Inside each of a camera track's two carbon rails, something must receive the screws that hold the track's centre mount. The rail is 732 mm long with a 14 mm bore, and two M4 screws enter through 4.3 mm holes in its lower wall, 16 mm either side of mid-length, reaching 8.5 mm past the inner wall; each may be pulled with 1.2 kN. The piece can only be brought in from the rail's open end and must be held under the holes until the screws bite; 2,000 are needed a year.

One bar that serves both screws keeps their threads at the right spacing, where two loose nuts would have to be found separately. I turn it from 6061 aluminium, 13.8 mm in diameter, so it slides in the 14 mm bore with 0.2 mm to spare. It is 66 mm long, with two M4 threads right across it, 32 mm apart.

The screws engage over 8.5 mm. Taking half of the thread's cylinder as metal, 1,200 / (π × 4 × 8.5 / 2) gives 22 MPa in shear.

The holes lie more than 300 mm from the rail's end, out of reach of fingers. An M5 thread, 10 mm deep in one end of the bar, takes a long setting rod that carries the bar in, turns it to the holes and is then unscrewed. The bar is not bonded to the rail; thread locker secures its two screws. Chamfers of 0.5 mm help it into the tube.

The model, in OpenSCAD:

```openscad
// Centre plug. A dry nut bar. A setting rod in its end thread holds it under the rail's holes until the mount's screws are in.

$fn = 96;

M4 = [4, 0.7];
M5 = [5, 0.8];
PLUG_D = 13.8;
CENTRE_PLUG_L = 66;
SETTING_THREAD = 10;
MOUNT_SCREW_X = 16;
CHAMFER = 0.5;
eps = 0.01;

function tap_drill(d, pitch) = round((d - pitch + 0.02) * 10) / 10;

// A hole of the given depth, down from z = 0.
module hole(d, depth) {
    translate([0, 0, -depth])
        cylinder(d = d, h = depth + eps);
}

// A blind thread in the middle of the top face, drilled two pitches deeper.
module tapped(d, pitch, depth) {
    difference() {
        children();
        translate([0, 0, CENTRE_PLUG_L / 2]) {
            hole(d, depth);
            hole(tap_drill(d, pitch), depth + 2 * pitch);
        }
    }
}

module mount_holes() {
    for (z = [-MOUNT_SCREW_X, MOUNT_SCREW_X])
        translate([0, 0, z])
            rotate([0, 90, 0])
                cylinder(d = M4[0], h = 2 * PLUG_D, center = true);
}

module plug() {
    r = PLUG_D / 2;
    h = CENTRE_PLUG_L / 2;
    difference() {
        rotate_extrude()
            polygon([
                [0, -h],
                [r - CHAMFER, -h],
                [r, -h + CHAMFER],
                [r, h - CHAMFER],
                [r - CHAMFER, h],
                [0, h]
            ]);
        mount_holes();
    }
}

tapped(M5[0], M5[1], SETTING_THREAD)
    plug();
```
